The face of a life-size sauropod must look alive from a few metres away, yet lift off in one piece so that staff can reach the motors inside. Sizes are from the eyes' centres, which lie 94 mm to each side. Each eyelid is a dome of 31 mm radius that turns in place. The snout ends 384 mm ahead. The nod axis is 436 mm behind and 110 mm below; the face meets the neck's sleeve on a cylinder of 270 mm radius about it, and the throat 145 mm below eye level. An inner steel arch stands 56 mm behind the eyes, 244 mm wide and 82 mm above them. Below, the mouth's roof closes the opening; it stops 1.5 mm inside the face, and hook-and-loop tape in that gap holds the cheeks and snout. Wind may press with 260 N on the whole head. It lives outdoors; we build 12 a year.

A removable face has to be a mask: closed above, open below, and held only at its edges. I mould it as sponge under tinted silicone, tied by a stretch fabric. It is light and soft, and the mould gives brow, nostrils, lip and creases at no extra work.

The inside is built of flat facets and rests on the steel arch. Along the cheeks about 23 mm of foam remains at the lip, enough to hold the shape between supports. The crease from the snout round under the eye leaves only about 11 mm. It is narrow, with thicker foam on both sides, but there the cheek gives first.

The eye openings start 0.5 mm larger in radius than the lids and flare outward by about 1°, so the lids turn freely and the gap stays narrow. The nostrils are blind pits of 15 mm radius. Behind the lower rear edge of their floors only about 6 mm is left. That is the thinnest spot of the face, and a finger poked in there may tear it.

The rear and throat edges stop 1.5 mm short of their neighbours. That gap takes hook-and-loop tape, which lets the mask lift upward without a cut. The lids reach 125 mm from the middle, and just below them the inside lies at about 107 mm. So the soft cheeks must be drawn outward by about 18 mm a side, to pass the eyes as the mask lifts.

The part in FreeCAD (millimetres):

```python
"""Skull skin, placed as in the whole animal: it faces -y, its left is +x, and z is the height above the ground.

The middle between the eyes' centres, from which the brief measures, is at (0, -5786, 3480).
"""

import math

import FreeCAD as App
import Part
from FreeCAD import Vector

NOD = Vector(0, -5350, 3370)  # head nod, about x
JAW = Vector(0, -5670, 3309)  # jaw hinge, about x
EYE = Vector(94, -5786, 3480)  # centre of the left eye; its lid turns about y
COLLAR = [([(-5620, 3350), (-5580, 3395), (-5545, 3450), (-5535, 3510)], 24, 11)]  # the roll of skin behind the jaw
SKULL = [(-6170, 20, 3246, 3280, 3254), (-6163, 46, 3238, 3316, 3252), (-6144, 73, 3228, 3364, 3244), (-6110, 94, 3218, 3425, 3236), (-6060, 107, 3218, 3482, 3238),
         (-6000, 114, 3240, 3538, 3264), (-5945, 120, 3272, 3572, 3302), (-5890, 126, 3284, 3574, 3312), (-5840, 133, 3292, 3580, 3318), (-5755, 146, 3326, 3592, 3360),
         (-5690, 151, 3316, 3588, 3364), (-5630, 146, 3280, 3580, 3366), (-5510, 147, 3270, 3574, 3360)]
SKULL_FULLNESS = [(-5760, 2.5, 4), (-5600, 2, 3)]  # y, above and below the lip line
FACE = [(-5790, 3542, 62, 24, 28),  # brow
        (-5858, 3516, 30, 20, 14),  # its front end
        (-5786, 3484, 46, 40, -18),  # eye socket
        (-5982, 3493, 38, 27, -26),  # hollow of the nasal arch
        (-5982, 3491, 18, 13, 17),  # the boss in it
        (-5965, 3350, 70, 34, -7),  # cheek hollow
        (-5790, 3358, 80, 16, 5),  # cheek bone
        (-5655, 3468, 14, 46, -15)]  # ear
FACE_LINES = [([(-5995, 3413), (-5945, 3430), (-5895, 3420), (-5857, 3388), (-5806, 3376), (-5759, 3394), (-5712, 3440)], 10, -11),  # crease from the snout round under the eye
              ([(-5975, 3442), (-5940, 3454), (-5885, 3448)], 13, 8),  # ridge over it
              ([(-5692, 3400), (-5684, 3460), (-5690, 3520)], 13, 6),  # rim ahead of the ear
              *COLLAR]
ORBIT = (-5786, 3472, 74, 17, 12)  # the ring round the eye: y, z, radius, half width, rise
NOSTRIL, NASAL_RIM = (-6106, 3370, 26, 13, 10), (-5982, 3491, 54, 13, 5)  # likewise
NOSTRIL_PIT = (60, 15)  # x of its floor, radius
NOD_SLEEVE_R = 270
ZIP = 1.5
THROAT_SEAM = 3335
LID_R = 31


def row_before(rows, s):
    """The index of the row that starts the span around s, by the rows' first column."""
    return min(max(sum(r[0] <= s for r in rows) - 1, 0), len(rows) - 2)


def curve(rows):
    """A function through the rows, by their first column; smooth, and never overshooting them."""
    rates = [[(v - u) / (b[0] - a[0]) for u, v in zip(a[1:], b[1:])] for a, b in zip(rows, rows[1:])]
    slopes = [rates[0], *([2 * p * q / (p + q) if p * q > 0 else 0 for p, q in zip(a, b)] for a, b in zip(rates, rates[1:])), rates[-1]]

    def at(s):
        k = row_before(rows, s)
        h = rows[k + 1][0] - rows[k][0]
        t = min(max((s - rows[k][0]) / h, 0), 1)
        return [(1 + 2 * t) * (1 - t) ** 2 * a + t * (1 - t) ** 2 * h * p + t * t * (3 - 2 * t) * b + t * t * (t - 1) * h * q
                for a, b, p, q in zip(rows[k][1:], rows[k + 1][1:], slopes[k], slopes[k + 1])]
    return at


def sin(degrees):
    return math.sin(math.radians(degrees))


def cos(degrees):
    return math.cos(math.radians(degrees))


def bell(*offsets):
    return math.exp(-sum(v * v for v in offsets))


def relief(lines, y, z):
    """How far ridges and creases raise the skin at y and z."""
    def distance(a, b):
        dy, dz = b[0] - a[0], b[1] - a[1]
        t = min(max(((y - a[0]) * dy + (z - a[1]) * dz) / (dy * dy + dz * dz), 0), 1)
        return math.hypot(y - a[0] - t * dy, z - a[1] - t * dz)
    return sum(rise * bell(min(map(distance, line, line[1:])) / width) for line, width, rise in lines)


skull_at, fullness_at = map(curve, (SKULL, SKULL_FULLNESS))


def full_point(row, fullness, angle):
    """x and z on a full oval, at an angle from its top."""
    half, low, top, mid = row
    high, n = (top - mid, fullness[0]) if cos(angle) > 0 else (mid - low, fullness[1])
    r = (abs(sin(angle)) ** n + abs(cos(angle)) ** n) ** (-1 / n)
    return half * r * sin(angle), mid + high * r * cos(angle)


def skull_point(y, angle):
    x, z = full_point(skull_at(y), fullness_at(y), angle)
    rise = relief(FACE_LINES, y, z) + sum(h * bell((y - cy) / ly, (z - cz) / lz) for cy, cz, ly, lz, h in FACE)
    rise += sum(h * bell((math.hypot(y - cy, z - cz) - r) / w) for cy, cz, r, w, h in (ORBIT, NOSTRIL, NASAL_RIM))
    return x + rise * math.tanh(x / 45), y, z


def spread(a, b, pitch):
    count = max(round(abs(b - a) / pitch), 3)
    return [a + (b - a) * k / count for k in range(count + 1)]


def spline(points, start, end, knots):
    """A cubic spline through points at even knots; start and end are its slopes there, per knot."""
    last = len(points) - 1
    rows = [(points[0] + start / 3, 0)]  # each pole is shift - share * the next pole
    for i in range(1, last):
        before = 1 / 4 if i == 1 else 1 / 6
        after = 1 / 4 if i == last - 1 else 1 / 6
        shift, share = rows[-1]
        pivot = 1 - before - after - before * share
        rows.append(((points[i] - shift * before) / pivot, after / pivot))
    poles = [points[-1], points[-1] - end / 3]
    for shift, share in reversed(rows):
        poles.append(shift - poles[-1] * share)
    poles.append(points[0])
    bspline = Part.BSplineCurve()
    bspline.buildFromPolesMultsKnots(poles[::-1], [4] + [1] * (last - 1) + [4], knots, False, 3)
    return bspline.toShape()


def meridian(point, stations, angle, band):
    """Splines along the skin through the stations, band by band; they share their tangents."""
    last, numbered = len(stations) - 1, list(enumerate(stations))

    def at(k):
        return Vector(*point(*between(numbered, k), angle))

    def slope(k):
        a, b = max(k - 0.25, 0), min(k + 0.25, last)
        return (at(b) - at(a)) / (b - a)

    count = math.ceil(last / band)
    knots = [round(last * k / count) for k in range(count + 1)]
    edges = []
    for a, b in zip(knots, knots[1:]):
        ks = range(a, b + 1)
        edges.append(spline([at(k) for k in ks], slope(a), slope(b), [k / b for k in ks]))  # each at a pace of its own, so that a loft keeps it whole
    return Part.Wire(edges)


def sewn(faces):
    shell = Part.Compound(faces)
    shell.sewShape()
    return Part.Solid(shell)


def sculpted(point, stations, strips=14, steps=4, band=5):
    """A solid through a point function: narrow strips are lofted across its meridians."""
    angles = [(k / steps + 0.5) * 360 / strips for k in range(strips * steps)]
    lines = [meridian(point, stations, a, band) for a in angles]
    ribbons = [Part.makeLoft((lines + lines[:1])[k:k + steps + 1], False, False, False, 8) for k in range(0, len(lines), steps)]
    ends = []
    for s in (stations[0], stations[-1]):
        rim = [Vector(*point(s, a)) for a in angles[::steps]]
        edges = [min(r.Edges, key=lambda e: (e.Vertexes[0].Point + e.Vertexes[-1].Point - a - b).Length)
                 for r, a, b in zip(ribbons, rim, rim[1:] + rim[:1])]
        ends.append(Part.Face(Part.Wire(edges)))
    return sewn([face for r in ribbons for face in r.Faces] + ends)


def boarded(sections):
    """A solid of flat boards through sections that have the same number of corners."""
    sections = [[Vector(*p) for p in section] for section in sections]
    outlines = [sections[0], sections[-1]]
    for near, far in zip(sections, sections[1:]):
        for a, b, c, d in zip(near, near[1:] + near[:1], far[1:] + far[:1], far):
            normal = (b - a).cross(d - a)
            flat = abs(normal.dot(c - a)) / normal.Length < 1e-7
            outlines += [[a, b, c, d]] if flat else [[a, b, c], [a, c, d]]
    return sewn([Part.Face(Part.makePolygon(outline + outline[:1])) for outline in outlines])


def between(rows, s):
    """Straight from row to row, by their first column."""
    k = row_before(rows, s)
    t = (s - rows[k][0]) / (rows[k + 1][0] - rows[k][0])
    return [a + (b - a) * t for a, b in zip(rows[k][1:], rows[k + 1][1:])]


def drum(centre, way, radius, length):
    return Part.makeCylinder(radius, length, centre - way * (length / 2), way)


SKULL_ROOM = [(-6140, 36, 3270, 3292), (-6105, 70, 3280, 3372), (-6040, 86, 3300, 3458), (-5950, 96, 3345, 3520), (-5850, 108, 3365, 3544), (-5785, 113, 3385, 3558),
              (-5745, 122, 3390, 3562), (-5720, 122, 3390, 3562), (-5660, 112, 3380, 3556), (-5480, 112, 3370, 3548)]
SKULL_ARCH = [(1, 0), (0.93, 0.5), (0.66, 0.8), (0.33, 0.95)]  # its corners from the shoulder up, in parts of the half width and the rise


def skull_section(y, bottom):
    half, shoulder, top = between(SKULL_ROOM, y)
    left = [(half, bottom), *((half * a, shoulder + (top - shoulder) * b) for a, b in SKULL_ARCH)]
    return [(x, y, z) for x, z in (*left, (0, top), *((-x, z) for x, z in left[::-1]))]


def skull_room():
    return boarded([skull_section(row[0], 3150) for row in SKULL_ROOM])


def behind_mask(gap):
    """The skull's skin is a mask that lifts off its frame; hook-and-loop tape, sewn to the fabric across the whole edge, holds it to the throat and the nod sleeve."""
    front = JAW.y - 15
    return [drum(NOD, Vector(1, 0, 0), NOD_SLEEVE_R + gap, 1800),
            Part.makeBox(4000, -5400 - front, THROAT_SEAM + gap - 3000, Vector(-2000, front, 3000))]


def skull_form():
    front, rear = SKULL[0][0], SKULL[-1][0]
    body = sculpted(skull_point, [front, front + 2, front + 5, front + 10, front + 17, *spread(front + 26, rear, 10)], 22, 4)
    eyes = [Part.makeCone(LID_R + 0.5, LID_R + 2.5, 110, Vector(side * 60, EYE.y, EYE.z), Vector(side, 0, 0)) for side in (1, -1)]
    pits = [drum(Vector(side * (NOSTRIL_PIT[0] + 30), *NOSTRIL[:2]), Vector(1, 0, 0), NOSTRIL_PIT[1], 60) for side in (1, -1)]
    return body.cut([*behind_mask(ZIP), *eyes, *pits])


result = skull_form().cut(skull_room())
Part.show(result)
```
